Cover of a bench instrument that heats and orbits tubes. Datum: case centre at bench level, x rearward, mm.
- Base rim 270×190 at z 45, with a tongue 1.3 thick, 3 high. Its 4.2 mm tapping screws come up at (−46,±77,114) and (117,±73,100).
- Control panel: 44° slope about (−92.5,0,106.5). On its face, a keypad 157×94×0.45; under that, a key board 150×44×0.8 centred 14.5 down and a pane 92×27×1 centred 24 up, with a view of 85×18 through its middle. On the key board's back, a socket at (−63,−31.5) and a lamp at (−72.5,−1), x to the user's right and y up the slope. From behind, 2.5 mm tapping screws at (±54,9.5) and (±54,38.5), seats 12.5 deep, and (±23.5,−13), seats 20.1 deep.
- A hollow collar, 103×147 outside, 99×143 inside, lower edge z 112.5, circles (27,0) at 1.5 radius. An 84×131 plate above the drive must pass through the cover, anywhere on that circle. In use it lies at z 116–124 and reaches 100 °C.
- Spills drain into 13 mm pipes, tops at (46,±73.5,105).
- Mains panel 96 wide, z 41–91, face at x 131.
- Flame-retardant; lets warm air out; 1,500 a year.

The moving collar decides the top. I sink a well of 112 × 156 mm round it, with its floor at z 110, which leaves the collar 3 mm at the side when it is furthest off centre. Inside the collar a lip rises 4.5 mm from that floor, 2 mm past the collar's lower edge, so drips fall outside it. The lip's 89 × 135 mm opening lets the plate through with 0.5 mm at worst. Two 8 mm drains end in spouts that dip 5 mm into the pipes.

It is injection moulded in flame-retardant ABS with 3 mm walls. The plate, at up to 100 °C, comes within 1.6 mm of the lip, and such ABS gives way under load from about 80 °C. The lip carries no load, but its temperature must be measured with the plate at 100 °C before the mould is cut; if it passes 80 °C, the cover needs a flame-retardant PC/ABS with a Vicat point above 105 °C. A slide on each side forms two rows of 13 vents.

The panel has a shallow recess for the keypad and deeper ones for key board and pane; 1.7 mm of wall still backs the key board. Bosses square to a 44 degree panel would lock the core, so their backs are upright and their pilot holes are drilled in a jig. An eave of 2 mm keeps drips off the mains panel.

CAD program (CadQuery, mm):

```python
"""Upper housing."""

from math import cos, radians, sin, tan
import cadquery as cq


def corners(a, b, x=0, y=0):
    return [(x + i * a, y + j * b) for i in (-1, 1) for j in (-1, 1)]


LENGTH, WIDTH, SEAM, WALL, DRAFT = 270, 190, 45, 3, 1
NOSE_R, SIDE_R, REAR_R, EDGE_R = 22, 14, 4, 2.5
DECK_Z, DECK_SLOPE = 132, 4.7
CROWN_HALF, CROWNS = 81, ((132.6, DECK_SLOPE, 2), (124.5, 16, 4))  # deck and brow: height at x = 0, slope, rise
WELL, WELL_R, WELL_Z = (112, 156), 8, 110
LIP_IN, LIP_WALL, LIP_H = (89, 135), 1.5, 4.5  # drip lip under the collar's skirt; it passes the heating plate at any crank angle
DRAINS = [(46, s * 73.5) for s in (-1, 1)]
DRAIN_D = 8
SPOUT_D = 11.5
SPOUT_L = 7
VENT_X, VENT_PITCH, VENTS, VENT, VENT_ROWS = 34.5, 7.7, 13, (27.5, 3.6), (72.5, 103)
NOTCH, EAVE = (84, 43), (76, 2, 4)  # for the rear panel, and the drip edge over it: width, reach, height
TONGUE, TONGUE_H, SEAM_PLAY = 1.3, 3, 0.2
CASE_SCREWS, CASE_PILOT = [(x, s * y, z) for x, y, z in ((-46, 77, 114), (117, 73, 100)) for s in (-1, 1)], 19
PANEL_SLOPE = 44
PANEL = cq.Plane((-92.5, 0, 106.5), (0, -1, 0), (-sin(radians(PANEL_SLOPE)), 0, cos(radians(PANEL_SLOPE))))
FILM = 0.254
KEYPAD = (157, 82)
KEYPAD_ARCH = (7, 5)
KEYPAD_R = 5
WINDOW = (85, 18)
DISPLAY_Y = 24
PANE = (92, 27)
PANE_T = 1
LAMP = (-72.5, -1)
SPACER_T = 0.2
KEY_BOARD, KEY_BOARD_Y, KEY_BOARD_T, KEY_FACE = (150, 44), -14.5, 0.8, -FILM - SPACER_T
KEY_SOCKET, KEY_SLOT, LAMP_SLOT = (-63, -31.5), (19, 10), (9, 9)  # for the parts on the key board's back
BOARD_T = 1.6
DISPLAY_GAP, DISPLAY_SCREWS = 6, corners(54, 14.5, y=DISPLAY_Y)
BOSS_D, PILOT_D, DISPLAY_SEAT = 5, 2, -12.5
BOARD_FACE, BOARD_SCREWS = DISPLAY_SEAT - BOARD_T - DISPLAY_GAP, [(-23.5, -13), (23.5, -13)]
AXIS_X = 27


def panel(x=0, y=0, z=0):
    """The panel's plane with its origin moved in its own frame."""
    return cq.Plane(PANEL.toWorldCoords((x, y, z)), PANEL.xDir, PANEL.zDir)


def above(plane):
    """A block that covers everything above a plane."""
    return cq.Workplane(plane).box(800, 800, 300, centered=(True, True, False))


def rounded(width, height, r):
    return cq.Sketch().rect(width, height).vertices().fillet(r).reset()


def flared(width, height, r, z, rise):
    """A rounded rectangle about the well's axis, drafted wider upward."""
    grow = rise * tan(radians(DRAFT))
    top = rounded(width + 2 * grow, height + 2 * grow, r + grow).moved(cq.Location((0, 0, rise)))
    return (
        cq.Workplane("XY", origin=(AXIS_X, 0, z))
        .placeSketch(rounded(width, height, r), top)
        .loft(ruled=True)
    )


def upright(outline, plane, height):
    """An outline on a sloping plane, extruded straight up."""
    face = outline.faces().val().moved(cq.Location(plane))
    return cq.Workplane(obj=cq.Solid.extrudeLinear(face, cq.Vector(0, 0, height)))


def crown(z, slope, rise, half):
    """A bar with an arched top that runs down the slope."""
    a = radians(slope)
    return (
        cq.Workplane(cq.Plane((0, 0, z), (0, 1, 0), (cos(a), 0, -sin(a))))
        .moveTo(-half, 0)
        .lineTo(-half - 4, -6)
        .lineTo(half + 4, -6)
        .lineTo(half, 0)
        .threePointArc((0, rise), (-half, 0))
        .close()
        .extrude(LENGTH, both=True)
    )


def case_form(inset):
    """The upper housing as a solid, so far inside its outer face."""
    tall = (
        cq.Workplane("XY", origin=(0, 0, SEAM))
        .rect(LENGTH - 2 * inset, WIDTH - 2 * inset)
        .extrude(110, taper=DRAFT)
        .cut(above(panel(z=-inset)))
    )
    tall = tall.edges("|Y").edges(">>X[1]").fillet(NOSE_R - inset)
    tall = (
        tall.edges()
        .filter(lambda e: e.BoundingBox().zlen > 1 and e.Center().x < 0)
        .fillet(SIDE_R - inset)
    )
    tall = (
        tall.edges()
        .filter(lambda e: e.BoundingBox().zlen > 1 and e.Center().x > 100)
        .fillet(REAR_R - inset)
    )
    a, height = radians(DECK_SLOPE), DECK_Z - inset  # the deck's height is square to its slope
    deck = cq.Plane((height * sin(a), 0, height * cos(a)), (cos(a), 0, -sin(a)), (sin(a), 0, cos(a)))
    top, brow = [crown(z - inset, slope, rise, CROWN_HALF - inset) for z, slope, rise in CROWNS]
    middle = top.union(brow).intersect(tall)
    form = tall.cut(above(deck))
    if not inset:
        form = form.faces(">Z").edges().fillet(EDGE_R)
    return form.union(middle)


def well_form(grow):
    return flared(WELL[0] + 2 * grow, WELL[1] + 2 * grow, WELL_R + grow, WELL_Z - grow, 40)


def keypad_outline(grow=0):
    a, b = KEYPAD[0] / 2 + grow, KEYPAD[1] / 2 + grow
    return (
        cq.Sketch()
        .arc((-a, b), (0.0, b + KEYPAD_ARCH[0]), (a, b))
        .segment((a, b), (a, -b))
        .arc((a, -b), (0.0, -b - KEYPAD_ARCH[1]), (-a, -b))
        .segment((-a, -b), (-a, b))
        .assemble()
        .reset()
        .vertices("<Y")
        .fillet(KEYPAD_R + grow)
        .reset()
        .vertices(">Y")
        .fillet(1 + grow)
        .reset()
    )


def case_skin():
    """The upper housing's outside: sunk well with its drip lip, and the recesses for keypad, pane and key board."""
    lip = (
        cq.Workplane("XY", origin=(AXIS_X, 0, WELL_Z))
        .placeSketch(rounded(LIP_IN[0] + 2 * LIP_WALL, LIP_IN[1] + 2 * LIP_WALL, 2 + LIP_WALL))
        .extrude(LIP_H, taper=1)
    )
    skin = (
        case_form(0)
        .cut(well_form(0))
        .union(lip)
        .cut(flared(*LIP_IN, 2, WELL_Z - WALL, WALL + LIP_H))
        .cut(upright(keypad_outline(0.5), panel(z=KEY_FACE), WALL))
    )
    for (wide, high), y, deep in ((PANE, DISPLAY_Y, PANE_T), (KEY_BOARD, KEY_BOARD_Y, KEY_BOARD_T)):
        recess = rounded(wide + 0.6, high + deep + 0.6, 1)
        skin = skin.cut(upright(recess, panel(0, y - deep / 2, KEY_FACE - deep), WALL))
    return skin


def case_room():
    return case_form(WALL).cut(well_form(WALL))


def vent_cores():
    """Two rows of slots in each side wall."""
    narrowing = 2 * 2 * WALL * tan(radians(1))
    slot = (
        cq.Workplane("ZX", origin=(0, -WIDTH / 2, 0))
        .slot2D(*VENT)
        .workplane(offset=2 * WALL)
        .slot2D(VENT[0] - narrowing, VENT[1] - narrowing)
        .loft(ruled=True)
    )
    return [
        side.val().moved(cq.Location((VENT_X + (i - (VENTS - 1) / 2) * VENT_PITCH, 0, z)))
        for side in (slot, slot.mirror("XZ"))
        for z in VENT_ROWS
        for i in range(VENTS)
    ]


def boss(at, d, length, pilot, depth):
    """A drafted boss upward from its free end, with a cored pilot hole."""
    post = cq.Solid.makeCone(d / 2, d / 2 + length * tan(radians(0.6)), length)
    core = cq.Solid.makeCone(pilot / 2 + 0.05, pilot / 2 + 0.05 - depth * tan(radians(0.5)), depth)
    return cq.Workplane(obj=post).cut(cq.Workplane(obj=core)).translate(at)


def panel_boss(length):
    """A boss square to the panel, with an upright back so that the core draws."""
    back = length * tan(radians(PANEL_SLOPE + 2))
    return (
        cq.Workplane("XY")
        .pushPoints([(0, 0.25)])
        .slot2D(BOSS_D + 0.5, BOSS_D, 90)
        .workplane(offset=length)
        .pushPoints([(0, back / 2)])
        .slot2D(BOSS_D + 0.4 + back, BOSS_D + 0.4, 90)
        .loft(ruled=True)
    )


def seam_outline(inset):
    return (
        cq.Sketch()
        .rect(LENGTH - 2 * inset, WIDTH - 2 * inset)
        .vertices("<X")
        .fillet(SIDE_R - inset)
        .reset()
        .vertices(">X")
        .fillet(REAR_R - inset)
        .reset()
    )


def cone(x, y, r, z0, z1):
    """An upright round of radius r at its top, drafted wider downward."""
    return cq.Workplane(
        obj=cq.Solid.makeCone(r + (z1 - z0) * tan(radians(DRAFT)), r, z1 - z0, cq.Vector(x, y, z0))
    )


def upper_moulding():
    case = case_skin().cut(case_room())

    # Rebate for the lower housing's tongue
    inset = WALL - TONGUE - SEAM_PLAY
    case = case.cut(
        cq.Workplane("XY", origin=(0, 0, SEAM))
        .placeSketch(seam_outline(inset))
        .extrude(TONGUE_H + 0.3, taper=DRAFT)
    )
    case = case.cut(cq.Workplane(obj=cq.Compound.makeCompound(vent_cores())))

    half, lean = NOTCH[0] / 2, NOTCH[1] / tan(radians(87))
    notch = (
        cq.Workplane("YZ", origin=(LENGTH / 2, 0, SEAM))
        .polyline([(-half, 0), (half, 0), (half - lean, NOTCH[1]), (-half + lean, NOTCH[1])])
        .close()
        .extrude(-8)
    )
    eave = (
        cq.Workplane("XY", origin=(LENGTH / 2, 0, SEAM + NOTCH[1]))
        .rect(2 * EAVE[1], EAVE[0])
        .workplane(offset=EAVE[2])
        .center(-EAVE[1] / 2, 0)
        .rect(EAVE[1], EAVE[0] - 1)
        .loft(ruled=True)
    )
    case = case.cut(notch).union(eave)

    # Window, and slots for the keypad's lead and lamp, upright so that the mould draws
    for (x, y), size in (
        ((0, DISPLAY_Y - 1), (WINDOW[0] + 1, WINDOW[1] + 2.5)),
        ((KEY_SOCKET[0], KEY_SOCKET[1] - 1), KEY_SLOT),
        ((LAMP[0] + 2.3, LAMP[1] - 1), LAMP_SLOT),
    ):
        case = case.cut(upright(rounded(*size, 1), panel(x, y, -WALL), WALL / cos(radians(PANEL_SLOPE))))

    # Spouts that dip into the drain pipes of the base
    spout_z = WELL_Z - WALL - SPOUT_L
    for x, y in DRAINS:
        spout = cq.Solid.makeCone(SPOUT_D / 2 - 0.2, SPOUT_D / 2, SPOUT_L, cq.Vector(x, y, spout_z))
        case = case.union(cq.Workplane(obj=spout)).cut(cone(x, y, DRAIN_D / 2, spout_z, WELL_Z))

    # Bosses for display, board and case screws
    seats = {DISPLAY_SEAT: DISPLAY_SCREWS, BOARD_FACE: BOARD_SCREWS}
    for z, screws in seats.items():
        post = panel_boss(0.5 - WALL - z).val()
        for x, y in screws:
            case = case.union(cq.Workplane(obj=post.moved(cq.Location(panel(x, y, z)))))
    inside = case_form(1)
    for at in CASE_SCREWS:
        case = case.union(boss(at, 8.4, CASE_PILOT + 5, 3.4, CASE_PILOT).intersect(inside))
    return case


pilots = (
    cq.Workplane(panel(z=-WALL - 1.2))
    .pushPoints(DISPLAY_SCREWS + BOARD_SCREWS)
    .circle(PILOT_D / 2)
    .extrude(BOARD_FACE)
)

result = upper_moulding().cut(pilots)
```
